Twelve equal coils drive a small servo motor, four in series for each of three phases. Rated current is 1.1 A, and the motor must give 0.29 N m per ampere; each turn per coil contributes about 0.0052. Phase resistance should stay below 6 ohms at 20 °C.

The coil goes round a lined tooth 2.86 mm wide and 37.45 mm long, with rounded saddles at its ends, which run straight for 1.1 mm before they curve. It may fill the room between 11.38 and 15.47 mm from the motor's axis, inside the tooth's 30° sector. Both ends finish at the rear on 0.5 mm pins, 16.15 mm from the axis: one on the tooth's centreline, the other 1.9 mm left of it, seen from behind with the axis below. The wraps must lie between 4.5 and 5.6 mm behind the tooth, where the insulator's outer cheek ends and the connection board begins. The wire comes in through a 1 mm slot in that cheek, 1.6 mm right of the centreline, with its floor 1.8 mm behind the tooth. The ends are soldered to their pins, and everything is potted. The winding runs well above 100 °C. 1.2 million coils are needed a year.

0.29 / 0.0052 gives 56 turns. I use 0.3 mm copper with solderable class 180 enamel, laid at 0.34 mm pitch.

Four full layers of 11 turns fill the height of the room. A fifth would reach 3.13 mm from the centreline at the inner end, where the sector ends at 3.05 mm. The last 12 turns therefore go in two short layers of six against the yoke, where the sector is wider.

A turn averages about 94 mm, so a coil takes 5.3 m of wire and has 1.3 ohms, or about 5.2 a phase. Current density is 15.6 A/mm², which only works because the potting carries the heat away.

The wire starts with two wraps on the centreline pin and drops to the first layer at the yoke. It steps to the next row over the front end and to the next layer over the rear, and finishes with two wraps on the other pin.

The model, in FreeCAD:

```python
"""Coil."""

import math
import FreeCAD as App
import Part
from FreeCAD import Vector

SHEETS = 107
SHEET_T = 0.35
TOOTH_W = 2.6
YOKE_Y = 15.6
LINER_T = 0.13
FOOT_H, SADDLE_H = 1.8, 1.1
OUTER_CHEEK = (7.2, 1, 4.5)
TERMINALS = [(0, 16.15), (-1.9, 16.15)]
TERMINAL_D = 0.5
WIRE_D, WIRE_PITCH, ROWS, FULL_LAYERS, SHORT_ROWS, SHORT_LAYERS = 0.3, 0.34, 11, 4, 6, 2  # 56 turns a tooth: 0.3 N m an ampere when hot
WIRE_BEND, WRAPS, WRAP_R = 0.45, 2, (TERMINAL_D + WIRE_D) / 2
STACK_L = SHEETS * SHEET_T
COIL_X0 = TOOTH_W / 2 + LINER_T
COIL_Y1 = YOKE_Y - LINER_T


def wire_at(layer, row):
    """The middle of one turn's wire beside the tooth."""
    return COIL_X0 + WIRE_PITCH * (layer + 0.5), COIL_Y1 - WIRE_PITCH * (ROWS - row + 0.5)


def wraps(foot, pin):
    """Place and heading where the wire, coming level from foot, meets a terminal pin, and after each half turn round it."""
    centre = Vector(*pin, foot.z)
    away = foot - centre
    turn = App.Rotation(Vector(0, 0, 1), math.degrees(math.acos(WRAP_R / away.Length)))
    out = turn.multVec(Vector(away).normalize()) * WRAP_R
    heading = (out - away).normalize()
    return [(centre + out * (-1)**k + Vector(0, 0, k * WIRE_PITCH / 2), heading * (-1)**k) for k in range(2 * WRAPS + 1)]


def square_bend(corner, before, after):
    return [(Vector(corner) - before * WIRE_BEND, before), (Vector(corner) + after * WIRE_BEND, after)]


def winding():
    """The wire from pin to pin, as place and heading wherever a straight or a bend ends.
    It steps to the next row over the front end, and up to the next layer over the rear end."""
    back, right, inward = Vector(0, 0, 1), Vector(1, 0, 0), Vector(0, -1, 0)
    front, rear, shelf = -SADDLE_H, STACK_L + SADDLE_H, STACK_L + OUTER_CHEEK[2] + WIRE_PITCH / 2
    x, riser = wire_at(0, ROWS)[0], TERMINALS[0][1] + WRAP_R
    marks = [(place, -heading) for place, heading in reversed(wraps(Vector(x, riser, shelf), TERMINALS[0]))]
    marks += square_bend((x, riser, shelf), right, -back) + square_bend((x, riser, STACK_L + FOOT_H + WIRE_BEND), -back, inward)
    marks += square_bend((x, wire_at(0, ROWS)[1], STACK_L + FOOT_H + WIRE_BEND), inward, -back)
    turns = []
    for layer in range(FULL_LAYERS + SHORT_LAYERS):
        rows = list(range(0 if layer < FULL_LAYERS else ROWS - SHORT_ROWS, ROWS + 1))[::1 if layer % 2 else -1]
        for row, after in zip(rows, rows[1:]):
            (x, y), (_, on) = wire_at(layer, row), wire_at(layer, after)
            turns += [(Vector(x, y, rear), -back), (Vector(x, y, front), -back), (Vector(-x, on, front), back), (Vector(-x, on, rear), back)]
    finish = wraps(Vector(-x, on, shelf), TERMINALS[1])
    return marks + turns[1:-1] + square_bend((-x, on, shelf), back, finish[0][1]) + finish


def tangent_arc(start, end, tangent):
    """The arc that leaves start along the unit vector tangent and stops at end."""
    chord = end - start
    along = Vector(chord).normalize()
    cosine = tangent.dot(along)
    middle = (start + end) * 0.5 + (tangent - along * cosine) * (chord.Length / 2 / (1 + cosine))
    return Part.Arc(start, middle, end)


marks = winding()
edges = []
for (start, before), (end, after) in zip(marks, marks[1:]):
    if (after - before).Length < 1e-6:
        edges.append(Part.LineSegment(start, end).toShape())
    else:
        edges.append(tangent_arc(start, end, before).toShape())
wire = Part.Wire(edges)
profile = Part.Wire(Part.Circle(marks[0][0], marks[0][1], WIRE_D / 2).toShape())
coil = wire.makePipeShell([profile], True, False)

result = coil
Part.show(result)
```
